- Joins a robot's elbow drive to its forearm, and turns the line of the arm by 90°.
- Datum: the centre of the face toward the drive, z along the drive's axis, out of the elbow.
- Drive side, at the datum: a plug 144.88 mm in diameter enters 18 mm. It has twelve M5 threads round it at 8.5 mm depth and a 4 mm dowel at 68 mm radius, on the +x side and midway between two threads.
- Forearm side: centre at x = 101, z = −78 mm, facing +x. A plug 89.88 mm in diameter enters 12.5 mm, with eight M4 threads at 6 mm depth and a 3 mm dowel at 41 mm radius, on the −z side and midway between two threads. A shoulder on the forearm rests on the elbow's face and stops the plug.
- Elastic bands cover the screws: 158 mm outside and 17 mm wide at the drive, 102 mm and 12 mm at the forearm. Both are 1.8 mm deep.
- A 5.5 mm cable bundle passes inside.
- Load: 300 Nm about z. No edges that hurt people.
- 500 a year; no long-life casting dies.

A hollow bend that shrinks from 158 to 102 mm suits a cored sand casting. A356 casts well and can be aged to strength. The two sockets are then machined.

The outside follows seven circles round a pivot, with 10 mm of throat on the inner side, so the bend is short and smooth to touch. The wall is 4 to 5 mm at the back of the bend, up to 8 mm at its sides and 10 mm at the throat. At the forearm end, clear of the screw holes, 300 Nm gives 300,000 / 28,000 mm³ = 11 MPa. Through the eight countersunk holes 23,400 mm³ are left, which gives 13 MPa, and about three times that, 39 MPa, at a hole's edge. Aged A356 yields at about 165 MPa, so the neck holds.

Each socket has an 8 mm flange behind it, which holds the dowel in a hole 6 or 5 mm deep; the large one also stops its plug's end. Openings of 126 and 74 mm through these flanges let the core out and the cable through.

The necks round the sockets are 154.4 and 98.4 mm across, so the bands lie flush. Countersunk holes in them match the plugs' threads. The thick large flange next to a thin wall may shrink; the first casting must be checked there. A casting also tears and cracks at sharp inner corners, so 3 mm fillets join both flanges to the wall. At the throat the flanges' backs come close together, so the cored room stays further from the skin there to leave space for both fillets. As the room is round, its sides get thicker walls too: about 0.2 kg more than an even 4 mm.

The model, in CadQuery:

```python
"""Elbow."""

import cadquery as cq

LEAD, BREAK = 0.5, 0.3  # lead-in chamfers
CLEAR = {2: 2.4, 2.5: 2.7, 3: 3.4, 4: 4.5, 5: 5.5, 6: 6.6, 8: 9, 12: 13.5}
SUNK = 0.3  # a countersunk head lies this far under its face
BAND_T = 1.8
CAST_FILLET = 3


class JointSize:
    """The sizes of a drive's sockets, screws, dowels and bands."""

    def __init__(self, port_d, plug_d, socket, port_bore, band_w, radial, radials, dowel, dowel_r):
        self.port_d, self.plug_d, self.socket, self.port_bore = port_d, plug_d, socket, port_bore
        self.band_w, self.radial, self.radials = band_w, radial, radials
        self.dowel, self.dowel_r = dowel, dowel_r
        self.neck_d = port_d - 2 * BAND_T


ARM = JointSize(  # the large size, at the elbow's drive side
    port_d=158,
    plug_d=145, socket=18, port_bore=126, band_w=17, radial=(5, 12), radials=12, dowel=(4, 10), dowel_r=68,
)
WRIST = JointSize(  # the small size, at the elbow's forearm side
    port_d=102,
    plug_d=90, socket=13, port_bore=74, band_w=12, radial=(4, 10), radials=8, dowel=(3, 8), dowel_r=41,
)
ELBOW_OFFSET, ELBOW_THROAT = 78, 10
ELBOW_ROWS = (158, 155, 147, 134, 119, 107, 102)  # diameters, at even angles round the bend
ELBOW_FLANGE = 8
ROOM_ROWS = (147, 141, 131, 119, 107, 97, 93)  # diameters of the cored room, at even angles round its own pivot
ROOM_THROAT, ROOM_RIM, ROOM_END = 2.5, 0.5, 7  # its turned ends are wider by a rim all round, which swallows the sharp edges of the bend between them
ROOM_PIVOT = (ROOM_ROWS[0] / 2 + ROOM_THROAT, 0, ROOM_ROWS[-1] / 2 + ROOM_THROAT - ELBOW_OFFSET)
ELBOW_PIVOT = (ARM.port_d / 2 + ELBOW_THROAT, 0, -ARM.band_w)
ELBOW_REACH = ELBOW_PIVOT[0] + WRIST.band_w


def turn(axis, angle):
    return cq.Location((0, 0, 0), axis, angle)


def turned(outline):
    """A shape turned about the z axis from an outline of (diameter, z)."""
    points = [(d / 2, z) for d, z in outline]
    return cq.Workplane("XZ").polyline(points).close().revolve(360, (0, 0), (0, 1)).val()


def round_about(d, count, z):
    """Places round a cylinder, each looking outward, half a pitch off the x axis."""
    return [
        turn((0, 0, 1), (180 + 360 * k) / count) * cq.Location((d / 2, 0, z)) * turn((0, 1, 0), 90)
        for k in range(count)
    ]


def sink_d(thread):
    return 2.24 * thread + 2 * SUNK  # ISO 10642


def countersink(thread, depth, over=0):
    """The cone may run on over the face, so that it breaks cleanly out of a round one."""
    wide, hole = sink_d(thread) + 2 * over, CLEAR[thread]
    return turned([(0, over), (wide, over), (hole, over - (wide - hole) / 2), (hole, -depth), (0, -depth)])


def radial_places(j, d, z=0):
    return round_about(d, j.radials, z - j.band_w / 2)


def dowel_depth(j):
    return j.dowel[1] / 2 + 1


def cut_socket(body, j, at, through):
    bore = [(0, 0), (j.plug_d + 2 * LEAD, 0), (j.plug_d, -LEAD), (j.plug_d, -j.socket), (j.port_bore, -j.socket), (j.port_bore, -through), (0, -through)]
    screw = countersink(j.radial[0], j.socket / 2, BREAK)
    screws = cq.Compound.makeCompound([screw.moved(at * p) for p in radial_places(j, j.neck_d)])
    dowel = (
        cq.Workplane(cq.Plane(at))
        .workplane(offset=-j.socket)
        .center(j.dowel_r, 0)
        .circle(j.dowel[0] / 2)
        .extrude(-dowel_depth(j))
    )
    return body.cut(turned(bore).moved(at)).cut(screws).cut(dowel)


ELBOW_PORT = cq.Location((ELBOW_REACH, 0, -ELBOW_OFFSET)) * turn((0, 1, 0), 90)
PORTS = ((ARM, cq.Location()), (WRIST, ELBOW_PORT))


def elbow_bend(rows, pivot, throat):
    """A reducing bend through circles round a pivot."""
    circles = []
    for k, d in enumerate(rows):
        at = cq.Location(pivot) * turn((0, 1, 0), -90 * k / (len(rows) - 1)) * cq.Location((-throat - d / 2, 0, 0))
        circle = cq.Wire.makeCircle(d / 2, cq.Vector(0, 0, 0), cq.Vector(0, 0, 1))
        circles.append(circle.moved(at * turn((0, 0, 1), -45)))
    return cq.Workplane(obj=cq.Solid.makeLoft(circles))


def elbow_room():
    """The cored room: a bend between two turned ends, whose round edges are the fillets where the flanges meet the wall."""
    room = elbow_bend(ROOM_ROWS, ROOM_PIVOT, ROOM_THROAT)
    for (j, at), d in zip(PORTS, (ROOM_ROWS[0], ROOM_ROWS[-1])):
        wide, back = d + 2 * ROOM_RIM, -j.socket - ELBOW_FLANGE
        end = (
            cq.Workplane(cq.Plane(at))
            .workplane(offset=back)
            .circle(wide / 2)
            .extrude(-ROOM_END)
            .edges("%CIRCLE")
            .fillet(CAST_FILLET)
        )
        room = room.union(end)
    return room


part = elbow_bend(ELBOW_ROWS, ELBOW_PIVOT, ELBOW_THROAT)
for j, at in PORTS:
    part = part.union(cq.Workplane(cq.Plane(at)).circle(j.neck_d / 2).extrude(-j.band_w))
    part = cut_socket(part, j, at, j.socket + ELBOW_FLANGE)

result = part.cut(elbow_room())
```
